A toy truck steers with its two rear wheels, and its front end rides on one small swivelling roller. Please design the piece that holds this roller. From the ground under the swivel axis, in mm: a 2 mm steel pin comes down the axis to z 7.6 and turns with your part. The pin runs in a fixed guide, 4.4 across, that ends at z 11.7. The ceiling round the guide is at z 13.3, and above z 9 the part has a circle of 30 to turn in. The roller is 12 across and 3.7 wide, and turns freely on a 2 mm steel pin 12 long. It must trail the axis by 8. The load is 4 N at up to 1.3 m/s, with knocks when the toy is dropped. It runs on hard floors, sometimes wet. 60,000 a year.

Both steel pins have to sit tight without glue, in a part that gets wet and knocked. Acetal suits that: it takes a press fit without cracking and soaks up little water. It is injection moulded.

Two cheeks, 3.9 mm thick and 4.2 mm apart at the top, taper downward and leave the roller 0.33 mm a side at its pin. They end 3.2 mm above the ground. A small block between them grips the swivel pin over 3.2 mm. All pin holes are 1.94 for the 2 mm pins.

With 8 mm of trail and a 12 mm roller, the block has to be hollowed round the roller, which leaves about 1 mm of wall behind the swivel pin. The top, at z 12.9, is sunk round the fixed guide, so the fork clears it by 0.2 mm below and 0.4 all round. The far corners swing within a radius of 14 mm.

CAD program (build123d, mm):

```python
"""Caster fork."""

import math
from build123d import *

DRAFT = 0.7
LEAD_IN = 0.3
TIGHT = 0.06
BOSS = 4.4
TRAIL = 8
ROLLER_R = 6
STEM_GUIDE = (11.7, 19.4)
LINK_PIN = (2, 12)


def spot(axis, level, u, v):
    """The point (u, v) of a sketch that lies across an axis: (y, z) across x, (x, z) across y, (x, y) across z."""
    return Vector({"x": (level, u, v), "y": (u, level, v), "z": (u, v, level)}[axis])


def inset(points, by):
    """The outline moved inward: by one distance, or by one for each side. A point is (u, v) or (u, v, corner radius)."""
    corners = [complex(*p[:2]) for p in points]
    sides = list(zip(corners, corners[1:] + corners[:1]))
    hand = math.copysign(1, sum((a.conjugate() * b).imag for a, b in sides))
    ways = [(b - a) / abs(b - a) for a, b in sides]
    by = by if isinstance(by, list) else [by] * len(points)
    moved = []
    for k, point in enumerate(points):
        before, after = ways[k - 1], ways[k]
        a, b = corners[k] + 1j * hand * before * by[k - 1], corners[k] + 1j * hand * after * by[k]
        bend = (before.conjugate() * after).imag
        meet = a + before * ((b - a).conjugate() * after).imag / bend if abs(bend) > 1e-9 else b
        radius = [max(r - math.copysign(1, bend * hand) * min(by[k - 1], by[k], key=abs), 0.15) for r in point[2:] if r]
        moved.append((meet.real, meet.imag, *radius))
    return moved


def outline(axis, level, points):
    """A closed wire of lines and corner arcs."""
    corners, edges, ends = [spot(axis, level, *p[:2]) for p in points], [], []
    for k, point in enumerate(points):
        corner, radius = corners[k], point[2] if len(point) > 2 else 0
        back, on = (corners[k - 1] - corner).normalized(), (corners[(k + 1) % len(points)] - corner).normalized()
        half = math.radians(back.get_angle(on)) / 2
        reach = radius / math.tan(half)
        crown = corner + (back + on).normalized() * (radius / math.sin(half) - radius) if radius else None
        ends.append((corner + back * reach, crown, corner + on * reach))
    for (start, crown, end), following in zip(ends, ends[1:] + ends[:1]):
        if crown is not None:
            edges.append(Edge.make_three_point_arc(start, crown, end))
        if (following[0] - end).length > 1e-6:
            edges.append(Edge.make_line(end, following[0]))
    return Wire(edges)


def stack(axis, *sections, smooth=False):
    """A loft through sections (level, outline)."""
    return Solid.make_loft([outline(axis, level, points) for level, points in sections], ruled=not smooth)


def pad(axis, root, tip, points, draft=DRAFT):
    """An outline drawn at the level root and extruded to the level tip, with draft."""
    if not draft:
        return Solid.extrude(Face(outline(axis, root, points)), spot(axis, tip - root, 0, 0))
    return stack(axis, (root, points), (tip, inset(points, abs(tip - root) * math.tan(math.radians(draft)))))


def rect(u0, u1, v0, v1, radius=0):
    return [(u0, v0, radius), (u1, v0, radius), (u1, v1, radius), (u0, v1, radius)]


def peg(axis, root, tip, u, v, d, draft=0.0, end=None):
    """A round boss or hole, d across at the level root; it narrows by its draft, or to the diameter end."""
    plane, length = Plane(spot(axis, root, u, v), z_dir=spot(axis, tip - root, 0, 0)), abs(tip - root)
    end = end or d - 2 * length * math.tan(math.radians(draft))
    return Solid.make_cone(d / 2, end / 2, length, plane) if end != d else Solid.make_cylinder(d / 2, length, plane)


def pair(*shapes):
    """Features of the left side, and their mirror images on the right."""
    return [*shapes, *(shape.mirror(Plane.YZ) for shape in shapes)]


def join(*shapes):
    add(list(shapes))


def cut(*shapes):
    add(list(shapes), mode=Mode.SUBTRACT)


def across(profile, x0=-60, x1=60):
    """A side profile (y, z), straight through from x0 to x1."""
    return pad("x", x0, x1, profile, 0)


def common(a, b):
    return Compound(list(a.intersect(b).solids()))


def lead_in(axis, mouth, way, u, v, d):
    """The chamfer of a bore that runs on from the level mouth, the given way."""
    return peg(axis, mouth, mouth + way * LEAD_IN, u, v, d + 2 * LEAD_IN, end=d)


top, hub = 12.9, (8, STEM_GUIDE[0] - 0.2)
cheek = [(-TRAIL - 4.5, 3.2, 1.5), (-TRAIL - 4.2, top, 2), (3.6, top, 1), (3.4, hub[0]), (-TRAIL + 4, 3.2, 2)]
with BuildPart() as fork:
    join(*pair(common(pad("z", top, 3, rect(2.1, 6, -14, 6)), across(cheek))), pad("z", hub[1], hub[0], rect(-3, 3, -2.4, 3.3)))
    cut(peg("z", 0, top, 0, 0, LINK_PIN[0] - TIGHT), peg("z", hub[1], top, 0, 0, BOSS + 0.8),
        lead_in("z", hub[1], -1, 0, 0, LINK_PIN[0] - TIGHT),
        peg("x", -8, 8, -TRAIL, ROLLER_R, LINK_PIN[0] - TIGHT), peg("x", -2.1, 2.1, -TRAIL, ROLLER_R, 2 * ROLLER_R + 0.8))
    cut(*pair(pad("z", 2, 7.6, rect(3, 5, -TRAIL - 6, -TRAIL - 3.2))))  # recess in each cheek

result = fork.part
```
